- Delivers 120 V at 31.25 A, all day, as the innermost winding of a potted transformer. The core gives 3.33 V a turn.
- Measured from the coil's middle: x along its axis toward the top end, y across, z toward the back.
- It is wound on a tube 83 × 136 mm outside, with R6 corners, 127 long.
- The core's window leaves 13 mm of depth for this winding and the coil's wedge together. Paper and more windings follow outside.
- Both ends go to copper leads of 10 mm², which meet them at x 92, y ±40, z 90. Each weld laps 12.
- Losses: 35 W at most when hot. Temperature rise: 115 K at most, in 40 °C air.
- It is cast in resin and can't be repaired. Cost matters.
- Production: 2,000 a year.

120 V at 3.33 V a turn asks for 36 turns. I wind them in enamelled aluminium, as there is room for it; copper of equal resistance would weigh about twice as much and cost more.

Each turn is two flat wires of 5.6 × 2 side by side, about 21.7 mm² in all. With 16.5 m of length and 0.04 Ω mm²/m when hot, the loss is 0.04 × 16.5 / 21.7 × 31.25² = 30 W.

Four layers of nine turns fill a build of 10, with their papers and some bulge. An even number of layers brings start and finish out at the same end. The winding is 118 long, which leaves 4.5 of tube bare at each end for insulation.

Each end runs past the papers, ramps outward and bends on edge toward its lead. Two narrow wires allow an inside radius of 11.2; one wide wire would need twice that.

CAD program (build123d, mm):

```python
"""Inner secondary winding.

From the coil's middle, with +x toward the top end; but +z is toward the front here, so both ends lie at z = -90.
"""

from collections import namedtuple
from build123d import *

SHEET = 1.5
BEND_R = 3  # inside radius of the case's folds
CENTRE_LEG = 76
PACKET = 1.1
PACKETS = 115
STACK = PACKET * PACKETS
SECONDARY_WIRE = (5.6, 2)
SECONDARY_STRANDS = 2  # side by side, in four layers of nine turns
WINDING_L = 118
BORE_PLAY, BORE_R = 0.5, 1.5
STACK_PLAY = 1.75  # in the tube, front and back: room to lace a stack that is 2.7% loose
TUBE_R = 3 * SECONDARY_WIRE[1]  # the tube's outer corners: the radius on which the enamel is proved against heat shock
BUILD = {"tube": 3, "inner secondary": 10, "paper": 0.5, "outer secondary": 10, "barrier": 4, "primary": 20, "wrap": 0.5}
TAIL_Y, TAIL_KNEE, TAIL_RUN = 7, 9, 24
EDGE_BEND = 2  # inside radius, in widths of one wire
SPLICE_L = 12
SEAL_ON_ENAMEL = 4
TAIL_STRAIGHT = SEAL_ON_ENAMEL + SPLICE_L
LOW_EXIT, HIGH_EXIT = (57, 90), (45, 103)  # where the leads leave the resin, across and outward from the coil's axis
X_LEAD_D = 6.5


def under(layer):
    """Build of the coil inside that layer."""
    names = list(BUILD)
    return sum(BUILD[name] for name in names[: names.index(layer)])


def turn_height(layer, wire, outermost):
    """From the coil's axis to the middle of a winding's first or last layer, at the coil's head."""
    inside = STACK / 2 + STACK_PLAY + under(layer)
    return inside + (BUILD[layer] - wire[1] / 2 if outermost else wire[1] / 2)


def ramp(end):
    """The plane in which a wire's end turns to its side, and how far along it the splice lies."""
    slope = Vector(TAIL_RUN, 0, end.exit[1] - end.height)
    return Plane((WINDING_L / 2 + TAIL_KNEE, end.side * end.y, end.height), x_dir=slope, z_dir=slope.cross(Vector(0, 1, 0))), slope.length


def edge_radius(end):
    return (EDGE_BEND + end.wires / 2) * end.wire[0]


WireEnd = namedtuple("WireEnd", "head side y height exit wire wires lead")
BACK_HEAD = 180
X_ENDS = [
    WireEnd(BACK_HEAD, side, TAIL_Y, turn_height(layer, SECONDARY_WIRE, finish), way_out, SECONDARY_WIRE, SECONDARY_STRANDS, X_LEAD_D)
    for layer, way_out in (("inner secondary", LOW_EXIT), ("outer secondary", HIGH_EXIT))
    for side, finish in ((1, False), (-1, True))
]


def folded(plane, points, thickness=SHEET, radius=BEND_R):
    """Section of folded sheet whose middle runs through the points."""
    with BuildSketch(plane) as section:
        with BuildLine():
            FilletPolyline(*points, radius=radius + thickness / 2)
        trace(line_width=thickness)
    return section.sketch


def coil_corner(build):
    return TUBE_R + build - BUILD["tube"] if build else BORE_R


def coil_outline(build):
    with BuildSketch() as outline:
        RectangleRounded(CENTRE_LEG + 2 * (BORE_PLAY + build), STACK + 2 * (STACK_PLAY + build), coil_corner(build))
    return outline.sketch


def coil_layer(layer, length):
    """One layer of the coil, round the x axis."""
    with BuildPart() as part:
        with BuildSketch(Plane.YZ):
            add(coil_outline(under(layer) + BUILD[layer]))
            add(coil_outline(under(layer)), mode=Mode.SUBTRACT)
        extrude(amount=length / 2, both=True)
    return part.part


def tail(end):
    """A wire's end, from the winding to its splice."""
    (plane, length), radius, width, thickness = ramp(end), edge_radius(end), end.wires * end.wire[0], end.wire[1]
    turn = length - radius
    knee, foot = plane.origin, plane.from_local_coords((turn, 0))
    with BuildPart() as part:
        side_view = folded(Plane.XZ.offset(-knee.Y), [(WINDING_L / 2, knee.Z), (knee.X, knee.Z), (foot.X, foot.Z)], thickness, TUBE_R)
        extrude(side_view, width / 2, both=True)
        with BuildSketch(plane):
            with BuildLine():
                bend = JernArc((turn, 0), (1, 0), radius, 90 * end.side)
                PolarLine(bend @ 1, TAIL_STRAIGHT, 90 * end.side)
            trace(line_width=width)
        extrude(amount=thickness / 2, both=True)
    return Rot(end.head, 0, 0) * part.part


layer = "inner secondary"
ends = X_ENDS[:2]

with BuildPart() as part:
    add(coil_layer(layer, WINDING_L))
    add([tail(end) for end in ends])

result = part.part
```
